- Carries the screw that winds a torsion spring on a robot's post, and lets it off again for service.
- Post: square aluminium tube, 65 mm wide, 3 mm wall. Its front face is flat to 23.5 mm each side of its middle.
- Screw: M8 x 50, upright, head 14 mm across. Its axis is 10 mm ahead of the post's face and 14 mm beside its middle.
- The spring's axis is 49.5 mm ahead of the post's face. Fully wound, the spring gives 7.8 N m, and its leg presses straight up on the screw's tip.
- The screw is fully down when its head seats on this part, 66 mm above the spring's axis. The slack leg first meets the tip 50 mm above that axis.
- The leg passes through an upright slot in the post's front face, 5 mm wide and in line with the screw, from 9.5 to 56 mm above the spring's axis.
- Indoors; 20 a year.

The leg pushes up with 7.8 N m over 39.5 mm, about 200 N. At the post that bends the lug with 200 × 10 = 2 N m, which a section 18 wide and 10 thick carries at about 7 MPa.

A plain block of 6061-T6 does it, laser-cut from 10 mm plate, tapped M8, and welded to the post, which is aluminium too. There is no loose bracket to slip under the spring. The weld runs round the lug, but leaves out the middle of the underside, where the slot ends and the slack leg needs its room. On top the bead stays less than 3 mm wide, because the screw's head comes to 10 - 7 = 3 mm from the post.

The 10 mm thickness gives eight turns of thread. The lug's underside is 56 mm above the spring's axis and the slack leg meets the tip at 50, so the whole thread is engaged before the screw takes any load.

A width of 18 mm keeps the lug on the flat of the post's face and leaves 5 mm beside the hole. It reaches 20 mm out, and its free corners are rounded to 5 mm.

The model, in build123d:

```python
"""Winder lug. About its screw, which presses the spring's leg down the post's slot, and lets it up again for service; z = 0 is the lug's underside, and y points away from the post."""

from build123d import *

WINDER = (18, 20, 10)
WINDER_OUT = 10


def circles(points, d, centre=(0, 0)):
    with Locations(*[(centre[0] + x, centre[1] + y) for x, y in points]):
        Circle(d / 2, mode=Mode.SUBTRACT)


with BuildPart() as lug:
    with BuildSketch() as outline:
        with Locations((0, -WINDER_OUT)):
            Rectangle(*WINDER[:2], align=(Align.CENTER, Align.MIN))
        fillet(outline.vertices().group_by(Axis.Y)[-1], 5)
        circles([(0, 0)], 8)
    extrude(amount=WINDER[2])

result = lug.part
```
